This cover closes the pocket round a charge sensor in the top of a foam drone's right wing. Datum: the aircraft's nose; x right, y forward, z up, in mm.

- Wing: straight between sections at x 203, 440 and 1,045. Leading edges y -243, -370, -693; trailing edges -718, -740, -895.
- Upper curve: clamped cubic B-spline. Poles at 0, 0, 5, 15, 30, 42, 56, 66, 80, 90, 100 % of chord; heights 0, 28, 70, 98, 104, 94, 77, 59.5, 35, 17.5, 0 % of 0.062 chord, plus 1.5 (for the first four poles, that percentage of 1.5).
- Local origin: the leading edge at x 525, swept 28.1 degrees.
- Pocket: 30 inboard to 46 outboard along that edge, 29 to 67 behind it.
- Sensor case: 56 x 36, centred 48 behind the origin, rising through the cover to z 25.
- Airflow 18 m/s, sun, rain. Four a year.

The pocket is longer than the sensor case, so foam and wiring lie open beside it. The cover bridges that opening and laps onto the wing all round, where it is glued.

It has to follow a skin that curves one way and changes slope at x 440, so flat sheet will not lie down on it. I print it in resin, standing on edge, which leaves the outer face smooth. Bare resin turns brittle in the sun, so that face and the outer edges are lightly sanded and sprayed with a UV-resistant acrylic paint, without metal in it so near the charge sensor, before the cover is fitted. The underside stays bare for the glue.

The underside is the wing's own surface raised 0.1 mm for glue, and the top is the same surface raised 0.9 mm. That gives a shell 0.8 mm thick, measured upright, and a low step in the airflow. It measures 150 mm along the leading edge and 133 mm across, starts 5 mm behind that edge, and has 3 mm corners. The lap is at least 24 mm on every side of the pocket.

The window for the case is 0.3 mm larger all round, so the cover drops over the sensor after it is fitted. Left open, that 0.3 mm gap would let rain run through to the wiring. Once the cover is glued down, I have the gap filled all round the case with neutral-cure silicone, which can be cut again to change the sensor.

The model, in build123d:

```python
"""Right sensor cover."""

import math
from functools import cache
from build123d import *

ADD, CUT, KEEP = Mode.ADD, Mode.SUBTRACT, Mode.INTERSECT


def tan(degrees):
    return math.tan(math.radians(degrees))


FOIL = [(0, 0), (0, 0.28), (0.05, 0.7), (0.15, 0.98), (0.3, 1.04), (0.42, 0.94), (0.56, 0.77), (0.66, 0.595), (0.8, 0.35), (0.9, 0.175), (1, 0)]
FOIL_CREST = 4
TOP_RISE, BELLY_RISE, EDGE = 0.062, 0.038, 1.5
ROOT_X, PLY = 200, 3
WING_X = ROOT_X + PLY
WING_ROWS = [(WING_X, -243, -718), (440, -370, -740), (1045, -693, -895)]  # x, leading edge, trailing edge
(KINK_X, KINK_LEAD, KINK_TRAIL), (END_X, END_LEAD, END_TRAIL) = WING_ROWS[1:]
LEAD_SWEEP = math.degrees(math.atan2(KINK_LEAD - END_LEAD, END_X - KINK_X))
PATCH_X, PATCH_SIZE, SENSOR_BACK = 525, (150, 138), 48
PATCH = Pos(PATCH_X, KINK_LEAD - (PATCH_X - KINK_X) * tan(LEAD_SWEEP)) * Rot(0, 0, -LEAD_SWEEP)
SENSOR_CASE = (56, 36, 24)
SENSOR = PATCH * Pos(0, -SENSOR_BACK)


def rect(x0, x1, y0, y1, r=0):
    with BuildSketch() as s:
        with Locations(((x0 + x1) / 2, (y0 + y1) / 2)):
            RectangleRounded(abs(x1 - x0), abs(y1 - y0), r) if r else Rectangle(abs(x1 - x0), abs(y1 - y0))
    return s.sketch


def extrude_z(sketch, z0, z1, mode=ADD):
    extrude(Plane.XY.offset(z0) * sketch, z1 - z0, dir=(0, 0, 1), mode=mode)


def foil_curve(x, lead, trail, height, edge):
    poles = [(x, lead + s * (trail - lead), (height - edge) * f + edge * (f if k < FOIL_CREST else 1)) for k, (s, f) in enumerate(FOIL)]
    spans = len(poles) - 3
    return Edge.make_bspline(poles, [0] * 3 + list(range(spans + 1)) + [spans] * 3, 3)


def wing_section(x, lead, trail):
    chord = lead - trail
    return Wire([foil_curve(x, lead, trail, TOP_RISE * chord + EDGE, EDGE), Edge.make_line((x, trail, EDGE), (x, trail, -EDGE)),
                 foil_curve(x, lead, trail, -BELLY_RISE * chord - EDGE, -EDGE)])


@cache
def wing_skin():
    return Solid.make_loft([wing_section(*row) for row in WING_ROWS], ruled=True)


@cache
def make_right_sensor_cover():
    """Painted outside against the sun; silicone fills the gap round the sensor's case."""
    w, l, _ = SENSOR_CASE
    with BuildPart() as cover:
        add(Pos(0, 0, 0.9) * wing_skin())
        extrude_z(PATCH * rect(-PATCH_SIZE[0] / 2, PATCH_SIZE[0] / 2, -PATCH_SIZE[1], -5, 3), 2, 50, KEEP)
        add(Pos(0, 0, 0.1) * wing_skin(), mode=CUT)
        extrude_z(SENSOR * rect(-w / 2 - 0.3, w / 2 + 0.3, -l / 2 - 0.3, l / 2 + 0.3, 4), 0, 50, CUT)
    return cover.part


result = make_right_sensor_cover()
```
